It carries the drive force from a lead-screw nut up to the left slider of a gripper. Datum: middle of the slider's top, +x outward, z up.
- Slider: a pocket 10.1 x 5.1, round-ended, centred at x = -9.5, y = -4, floor at z = -8.3; one M2.5 screw comes from above at x = -9.
- Rail floor from z = -10.5 to -15, with a slot 5.6 wide along x.
- Nut: centre at x = -15, y = 0, z = -30.5; 13 in diameter, with two upright flats 11 apart, 7.03 long between shoulders. It must be kept from turning, yet find the screw's line by itself.
- The slider is lowered onto the nut with little view of it.
- Room: 18 wide. With the jaw open, a bearing wall fills everything below z = -22 outward of x = -8.
- Load 70 N along x, 190 N at stall; play along x at most 0.06.
- 1,200 a year.

Neck, bridge and fork are one piece of C45, milled from bar, tapped and blackened; a joint between them would add play.

The neck fills the pocket at 10 x 5 with round ends. At 70 N it bends with 70 x 20.7 / 60 = 24 MPa where it enters the slider, beside the screw's thread, so stall at 190 N is harmless too.

Because the nut sits further inward than the neck, a bridge joins them. It is 4.5 thick and ends at z = -21, 1 mm above the bearing wall.

The fork is 7 thick and fits between the nut's shoulders with 0.03 play. I hold that thickness to ±0.012, as on the nut, so the play stays under 0.054. Its throat is 11.15 wide: the nut can shift 0.15 sideways and slide up and down, but hardly turn. Chamfers of 0.8 at the fork's foot guide it over the nut.

CAD program (CadQuery, mm):

```python
"""Left bracket."""

import cadquery as cq

PITCH = {2: 0.4, 2.5: 0.45, 3: 0.5, 4: 0.7}
BREAK = 0.3
COVER_X = 5
NECK_TAP = 5.5
SLIDER_H = 8.8
JAW_X = 38
NUT_FLATS = 11
NUT_X = COVER_X - 28  # when open
NECK_X, NECK_Y, NECK_W = (-14.5, -4.5), -4, 5
NECK_SCREW_X = -9
LAND_H = 1
NECK_SEAT = 1.5
NECK_TOP = NECK_SEAT - LAND_H - SLIDER_H
BRIDGE_TOP, BRIDGE_FOOT = -16.5, -21
FORK_T, FORK_W, FORK_THROAT, FORK_FOOT, FORK_R, FORK_LEAD_IN = 7, 16, -23, -35.5, 1.5, 0.8
NUT_FLOAT = 0.15
FORK_X = abs(NUT_X) - JAW_X

gap = (NUT_FLATS + NUT_FLOAT) / 2

fork = (
    cq.Workplane("XY", origin=(FORK_X, 0, FORK_FOOT))
    .rect(FORK_T, FORK_W)
    .extrude(BRIDGE_FOOT - FORK_FOOT)
    .edges("<Z and |Y")
    .chamfer(FORK_LEAD_IN)
)
throat = (
    cq.Workplane("YZ", origin=(FORK_X, 0, 0))
    .polyline([
        (gap + FORK_LEAD_IN, FORK_FOOT),
        (gap, FORK_FOOT + FORK_LEAD_IN),
        (gap, FORK_THROAT),
        (-gap, FORK_THROAT),
        (-gap, FORK_FOOT + FORK_LEAD_IN),
        (-gap - FORK_LEAD_IN, FORK_FOOT),
    ])
    .close()
    .extrude(FORK_T, both=True)
    .edges("|X and >Z")
    .fillet(FORK_R)
)

# It spans from the fork to the neck.
bridge_x = (FORK_X - FORK_T / 2, NECK_X[1])
bridge = (
    cq.Workplane("XY", origin=(sum(bridge_x) / 2, 0, BRIDGE_FOOT))
    .rect(bridge_x[1] - bridge_x[0], FORK_W)
    .extrude(BRIDGE_TOP - BRIDGE_FOOT)
)

neck = (
    cq.Workplane("XY", origin=(sum(NECK_X) / 2, NECK_Y, BRIDGE_TOP))
    .slot2D(NECK_X[1] - NECK_X[0], NECK_W)
    .extrude(NECK_TOP - BRIDGE_TOP)
    .faces(">Z")
    .edges()
    .chamfer(BREAK)
)

# A blind thread, with the tap drill one and a half pitches deeper.
result = (
    fork.cut(throat)
    .union(bridge)
    .union(neck)
    .faces(">Z")
    .workplane(origin=(NECK_SCREW_X, NECK_Y, NECK_TOP))
    .cboreHole(2.5 - PITCH[2.5], 2.5, NECK_TAP, depth=NECK_TAP + 1.5 * PITCH[2.5])
)
```
